The owner sets a mower's cutting height with this knob. Dimensions are in mm from the housing's top, on the knob's axis.

- Shaft: 10 diameter, top at z = 12, with a flat 3.5 from the axis and a 3.2 pilot hole in its end.
- A fixed sleeve round the shaft ends at z = 6. An O-ring lies open in its top and must not climb out.
- A fixed tower, 9 diameter and 10.5 high, stands 14.5 from the axis. In mid position the flat faces away from it.
- A sprung 5 mm ball in the tower pushes upward, its centre at z = 10.2 when engaged.
- Nine clicks, 37.5° apart. The turn must end 150° either side of the middle, with hand torque up to 2 N m kept out of the gears behind.
- Scale marks start at a radius of 24. A cover leaves 22 of height.
- Wet hands, outdoors; 20,000 a year.

The ball slides along the knob's underside at every change, so I mould the knob in acetal, which is slippery and wears slowly. Nine dimples, 0.7 mm deep, sit in its 3 mm roof.

The tower that holds the ball also serves as the end stop. A peg under the roof, opposite the middle dimple, meets it after 150° either way. At 2 N m the peg takes about 143 N. It is 6.2 mm thick with a 2.6 mm core hole, and bends with about 28 MPa at its root.

The hub has a matching flat, so the knob goes on one way only and the pointer can't be wrong. It ends 0.3 mm above the sleeve and keeps the O-ring in its seat. A screw through the roof holds the knob to the shaft.

The knob is 45 mm across, just inside the scale marks. Sixteen shallow flutes give wet fingers a grip.

The part in CadQuery (millimetres):

```python
"""Knob, in mid position. The housing's top is at z = 190 here, and the tower stands towards +x."""

import math
import cadquery as cq

CLEAR_4 = 4.4
LEAST_DRAFT = 0.55
HOOD_Z = 190
LIFT = 20
LEAD = 12
PINION_TEETH = 18
GEAR_TEETH = 72
KNOB_TURN = LIFT / LEAD * 360 * PINION_TEETH / GEAR_TEETH
KNOB_R, KNOB_ROOF, KNOB_SHAFT, KNOB_FLAT, DETENT_R, BALL_D, BALL_Z, STEPS = 22, 202, 10, 3.5, 14.5, 5, 200.2, 9
SLEEVE_TOP = HOOD_Z + 6


def lean(length, degrees):
    return abs(length) * math.tan(math.radians(degrees))


def turned(profile):
    """A section (r, z), revolved about z."""
    return cq.Workplane("XZ").polyline(profile).close().revolve(360, (0, 0), (0, 1))


def peg(d, z0, z1, draft=0):
    """A round of diameter d at z0, narrowed by the draft towards z1."""
    return turned([(0, z0), (d / 2, z0), (d / 2 - lean(z1 - z0, draft), z1), (0, z1)])


def seat(d, floor, mouth, draft=0):
    """A bore of diameter d at its floor, with a lead-in at its mouth."""
    lead, wide = math.copysign(0.5, mouth - floor), d / 2 + lean(mouth - floor, draft)
    return turned([(0, floor), (d / 2, floor), (wide, mouth - lead), (wide + 0.4, mouth), (0, mouth)])


def beyond_flat(play, z0, z1):
    """What the flat takes off the knob's shaft."""
    return (
        cq.Workplane("XY")
        .box(4, 14, z1 - z0, centered=(True, True, False))
        .translate((-KNOB_FLAT - play - 2, 0, z0))
    )


foot, top = HOOD_Z + 1.5, KNOB_ROOF + 3
knob = (
    turned([(KNOB_R - 2.3, foot), (KNOB_R + 0.5, foot), (KNOB_R + 0.2, top), (0, top), (0, KNOB_ROOF), (KNOB_R - 2.5, KNOB_ROOF)])
    .faces(">Z")
    .edges()
    .fillet(1.5)
)

groove = peg(7, foot - 1, top + 1, -1).val()
knob = knob.cut(
    cq.Workplane("XY")
    .polarArray(KNOB_R + 3.2, 180 / 16, 360, 16)
    .eachpoint(lambda loc: groove.moved(loc))
)

pointer = (
    cq.Workplane("XY", origin=(0, 0, top))
    .polyline([(-18, 0), (-6, -4), (-6, 4)])
    .close()
    .extrude(0.8)
    .edges("|Z")
    .fillet(0.6)
)
knob = knob.union(pointer)

# The hub goes on the gear's shaft one way only, and keeps the O-ring in its seat
bore = seat(KNOB_SHAFT, KNOB_ROOF, SLEEVE_TOP + 0.3, LEAST_DRAFT).cut(beyond_flat(0.1, SLEEVE_TOP, KNOB_ROOF))
knob = (
    knob.union(peg(KNOB_SHAFT + 4.4, KNOB_ROOF, SLEEVE_TOP + 0.3, 1))
    .cut(bore)
    .cut(peg(CLEAR_4, KNOB_ROOF, top))
)

# This peg meets the detent tower at both ends of the turn, so that the hand's force stays out of the gears
stop = peg(6.2, KNOB_ROOF, BALL_Z - 2.7, 0.6).cut(peg(2.6, BALL_Z - 3, KNOB_ROOF, 0.6))
knob = knob.union(stop.translate((-DETENT_R, 0, 0)))

detents = (
    cq.Workplane("XY", origin=(0, 0, BALL_Z - 0.03))
    .polarArray(DETENT_R, -KNOB_TURN, 2 * KNOB_TURN, STEPS)
    .sphere(BALL_D / 2 + 0.05, combine=False)
)
knob = knob.cut(detents)

result = knob
```
